The last gear in each foot of a toy robot turns the wheel axle. It is fixed to the axle and driven by a small pinion. Heights are along the axle, from the gearbox's middle plane.

- Axle: steel, 2.5 mm, knurled where the gear sits.
- Pinion: acetal, 10 teeth, module 0.6, profile shift 0.4, teeth from −1.0 to 3.3; centre distance 8.34 mm.
- Ratio of this stage: 1.7 to 1.
- Above 3.3 the pinion's own larger wheel passes over the gear. The case walls lie 7.7 mm either side of the middle plane.
- The motor gives up to 0.06 N m here. A child who pushes the robot along while leaning on it makes the tyres skid, at 0.14 N m.
- The gear must not slip on the axle.

The yearly need is 200,000.

Skidding tyres, not the motor, size this gear. At 17 teeth of module 0.6 the pitch radius is 5.1 mm, so 0.14 N m puts 27 N on a tooth. Over a 4 mm face that is about 27/(4 × 0.6 × 0.3) = 38 MPa, which acetal bears for short spells. The roots are round to keep the stress from peaking.

The teeth end 0.2 mm below the pinion's larger wheel, so there is no room for a hub on that side. A 5 mm hub therefore stands on the other side and lengthens the bore from 4 to 5.5 mm, of which 4.9 mm, between the lead-ins, grips the axle. The bore is 2.41 mm, 0.09 under the axle, and the knurls bite into it. Lead-ins at both ends start the axle straight.

It is injection moulded, with all teeth in one half of the mould.

The part in build123d (millimetres):

```python
"""Axle gear. Its z = 0 lies 0.1 above the gearbox's middle plane."""

import math
from build123d import *

BOSS_DRAFT = 0.75
AXLE_PRESS = 2.41
MODULE = 0.5
BACKLASH = 0.07
AXLE_TEETH = 17
LAST_MODULE = 0.6
LAST_FACE = 4


def polar(r, angle, about=(0, 0)):
    return about[0] + r * math.cos(math.radians(angle)), about[1] + r * math.sin(math.radians(angle))


def outline(corners, inset=0, z=0, on_axis=False):
    """The closed wire through the corners, moved inward by inset. on_axis: a side along x = 0 stays there."""
    points, count = [Vector(c[0], c[1], z) for c in corners], len(corners)
    turn = math.copysign(1, sum(points[k - 1].cross(points[k]).Z for k in range(count)))
    ways = [(points[(k + 1) % count] - points[k]).normalized() for k in range(count)]
    moves = [0 if on_axis and corners[k][0] == corners[(k + 1) % count][0] == 0 else inset * turn for k in range(count)]
    ends = []
    for k, corner in enumerate(corners):
        a, b = ways[k - 1], ways[k]
        sine = a.cross(b).Z
        point = points[k] + (b * moves[k - 1] - a * moves[k]) / sine
        if len(corner) > 2 and corner[2]:
            r, half = max(corner[2] - inset * math.copysign(1, sine * turn), 0.3), math.radians(a.get_angle(b)) / 2
            ends.append((point - a * r * math.tan(half), point + (b - a).normalized() * r * (1 / math.cos(half) - 1), point + b * r * math.tan(half)))
        else:
            ends.append((point,))
    edges = []
    for k, end in enumerate(ends):
        if len(end) > 1:
            edges.append(Edge.make_three_point_arc(*end))
        edges.append(Edge.make_line(end[-1], ends[(k + 1) % count][0]))
    return Wire(edges)


def peg(at, d, start, end, draft=BOSS_DRAFT):
    """A round pin along z that is d across at start, and narrows toward end."""
    far = d - 2 * abs(end - start) * math.tan(math.radians(draft))
    plane = Plane((at[0], at[1], start), x_dir=(1, 0, 0), z_dir=(0, 0, end - start))
    return Solid.make_cone(d / 2, far / 2, abs(end - start), plane) if draft else Solid.make_cylinder(d / 2, abs(end - start), plane)


def turned(corners, at=(0, 0, 0), way=(0, 0, 1), inset=0):
    """An outline of (radius, length) revolved about the line through at along way."""
    way = Vector(way).normalized()
    out = Vector(1, 0, 0) if abs(way.Z) > 0.99 else (way * way.Z - Vector(0, 0, 1)).normalized()
    profile = Plane(at, x_dir=out, z_dir=out.cross(way)) * Face(outline(corners, inset, on_axis=True))
    return Solid.revolve(profile, 360, Axis(at, way))


def press_bore(d, start, end):
    """A bore with a lead-in at each end."""
    return turned([(0, start), (d / 2 + 0.25, start), (d / 2, start + 0.3), (d / 2, end - 0.3), (d / 2 + 0.25, end), (0, end)])


def toothed(teeth, start, end, shift=0, module=MODULE):
    """Involute teeth of 20 degrees with round roots, one of them on x."""
    pitch, involute = module * teeth / 2, lambda a: math.tan(a) - a
    base, root, tip = pitch * math.cos(math.radians(20)), pitch - module * (1.25 - shift), pitch + module * (1 + 0.2 * shift)
    thick = module * (math.pi / 2 + 2 * shift * math.tan(math.radians(20))) - BACKLASH
    half = lambda r: math.degrees(thick / (2 * pitch) + involute(math.radians(20)) - involute(math.acos(min(base / r, 1))))
    blend, edges = root + module / 4, []
    foot = base if base > blend + 0.05 else blend
    for k in range(teeth):
        at = lambda r, side, k=k: (*polar(r, 360 * k / teeth + side * half(r)), start)
        for side in (-1, 1):
            edges.append(Edge.make_three_point_arc(*(at(r, side) for r in (foot, (foot + tip) / 2, tip))))
            if blend < foot:
                edges.append(Edge.make_line(at(blend, side), at(foot, side)))
        edges += [Edge.make_line(at(tip, -1), at(tip, 1)), Edge.make_three_point_arc(at(blend, 1), (*polar(root, 360 * (k + 0.5) / teeth), start), at(blend, -1, k + 1))]
    return Solid.extrude(Face(Wire(edges)), (0, 0, end - start))


with BuildPart() as gear:
    add([toothed(AXLE_TEETH, 3 - LAST_FACE, 3, module=LAST_MODULE), peg((0, 0), 5, 0.5, -2.5)])
    add(press_bore(AXLE_PRESS, -2.5, 3), mode=Mode.SUBTRACT)

result = gear.part
```
